A vertical ball screw hangs in a pair of angular contact bearings, 8 x 22 x 7 each, and this part fixes them to the axis' floor. The screw's centre lies 21.5 mm above that floor. A stalled motor can push or pull the screw with 280 N. A carriage passes 36 mm above the floor, and its guide pad passes 18.5 mm to one side of the screw. A plate 3 mm thick, with two M3 screws 14 mm to each side of the screw, clamps the bearings' outer rings from above. Two M4 screws come up through the floor, 28 mm apart across the screw, and a hole for a 4 mm dowel lies between them. The machine count calls for 40 a year.

Both bearings go into one 22 mm bore, open at the top. At its lower end a 3 mm lip with a 17 mm hole carries the hanging load: 280 N over 207 mm² of shear is 1.4 MPa. The bore is 13.8 mm deep for 14 mm of bearings, so the outer rings stand 0.2 mm proud and the clamping plate really presses on them.

The block is 36 wide and 35 high, which leaves 1 mm under the carriage and 0.5 mm beside its pad. It is 16.8 thick. The load sits 21.5 mm up and tips it about an edge 8 mm from the screws, which puts about 380 N on each M4.

The dowel is pressed into a reamed blind hole in the block, so the screw returns to its line after service. The block is milled from 6061-T6; the bore and the clamped face are cut together, to keep them square.

The model, in build123d:

```python
"""Thrust block. The axis' floor is z = 10, and z leads away from it; x runs down the screw, whose centre lies at y = 17, z = 31.5."""

from build123d import *

FLOOR_T = 10
SHOULDER_Y = -26
DOWEL = (4, 12)
TIGHT = -0.01
MINI_W = 15
MINI_Y = SHOULDER_Y + MINI_W / 2
SCREW_Y = 17
SCREW_Z = 31.5
Z_MOTOR_X = 42
Z_MOTOR_PLATE_T = 8
THRUST_X, THRUST_D, THRUST_W, THRUST_WALL, THRUST_BLOCK_W, THRUST_TOP = 86, 22, 7, 3, 36, 45  # angular contact bearings 708
RETAINER_HOLE = 17
RETAINER_SCREW = 14
THRUST_SCREW = 14
Z_FOOT_SCREW = 9
RING_PROUD = 0.2
TAIL_X = 266
TAIL_T = 10
PITCH = {3: 0.5, 4: 0.7, 5: 0.8, 6: 1, 8: 1.25, 12: 1.75}
TAP_DRILL = {3: 2.5, 4: 3.3, 5: 4.2, 6: 5, 8: 6.8, 12: 10.2}
LEAD_IN = 0.5
UP = (0, 0, 1)
DOWN = (0, 0, -1)
LEFT = (-1, 0, 0)
BOTH = (-1, 1)
CUT = Mode.SUBTRACT


def at(point, way=UP, along=None):
    return Plane(origin=point, z_dir=way, x_dir=along).location


def spots(points, way=UP, along=None):
    return [at(p, way, along) for p in points]


def span(size, middle=0):
    return middle - size / 2, middle + size / 2


def slab(x, y, z, mode=Mode.ADD):
    with Locations((min(x), min(y), min(z))):
        Box(abs(x[1] - x[0]), abs(y[1] - y[0]), abs(z[1] - z[0]), align=Align.MIN, mode=mode)


def pegs(points, way, d, length, mode=Mode.ADD):
    with Locations(*spots(points, way)):
        Cylinder(d / 2, length, align=(Align.CENTER, Align.CENTER, Align.MIN), mode=mode)


def drill(points, way, d, depth):
    """Holes into the face that looks along way."""
    pegs(points, -Vector(way), d, depth, CUT)


def bevel(points, way, d, size=LEAD_IN):
    with Locations(*spots(points, way)):
        Cone(d / 2, d / 2 + size, size, align=(Align.CENTER, Align.CENTER, Align.MAX), mode=CUT)


def bore(points, way, d, depth):
    drill(points, way, d, depth)
    bevel(points, way, d)


def tap(points, way, m, depth, blind=False):
    drill(points, way, m, depth)
    if blind:
        drill(points, way, TAP_DRILL[m], depth + 3 * PITCH[m])


def blind_seat(points, way, d, depth):
    """A dowel's hole, which ends in the drill's point."""
    drill(points, way, d, depth)
    with Locations(*spots([Vector(p) - Vector(way) * depth for p in points], -Vector(way))):
        Cone(d / 2, 0, 0.3 * d, align=(Align.CENTER, Align.CENTER, Align.MIN), mode=CUT)


Z_FEET = {"motor": [(Z_MOTOR_X + Z_MOTOR_PLATE_T / 2, SCREW_Y + s * Z_FOOT_SCREW) for s in BOTH],
          "thrust": [(THRUST_X + THRUST_W + 2, SCREW_Y + s * THRUST_SCREW) for s in BOTH],
          "tail": [(TAIL_X + TAIL_T / 2, y) for y in (MINI_Y, SCREW_Y + THRUST_SCREW)]}
THRUST_DOWEL = (Z_FEET["thrust"][0][0], SCREW_Y)


def standing(feet):
    tap([(x, y, FLOOR_T) for x, y in Z_FEET[feet]], DOWN, 4, 8, blind=True)


RETAINER_BOLTS = [(SCREW_Y + s * RETAINER_SCREW, SCREW_Z) for s in BOTH]

face, seat = THRUST_X + RING_PROUD, 2 * THRUST_W - RING_PROUD
with BuildPart() as block:
    slab((face, face + seat + THRUST_WALL), span(THRUST_BLOCK_W, SCREW_Y), (FLOOR_T, THRUST_TOP))
    bore([(face, SCREW_Y, SCREW_Z)], LEFT, THRUST_D, seat)
    drill([(face, SCREW_Y, SCREW_Z)], LEFT, RETAINER_HOLE, seat + THRUST_WALL)
    tap([(face, y, z) for y, z in RETAINER_BOLTS], LEFT, 3, 8, blind=True)
    standing("thrust")
    blind_seat([(*THRUST_DOWEL, FLOOR_T)], DOWN, DOWEL[0] + TIGHT, DOWEL[1] / 2 + 1)

result = block.part
```
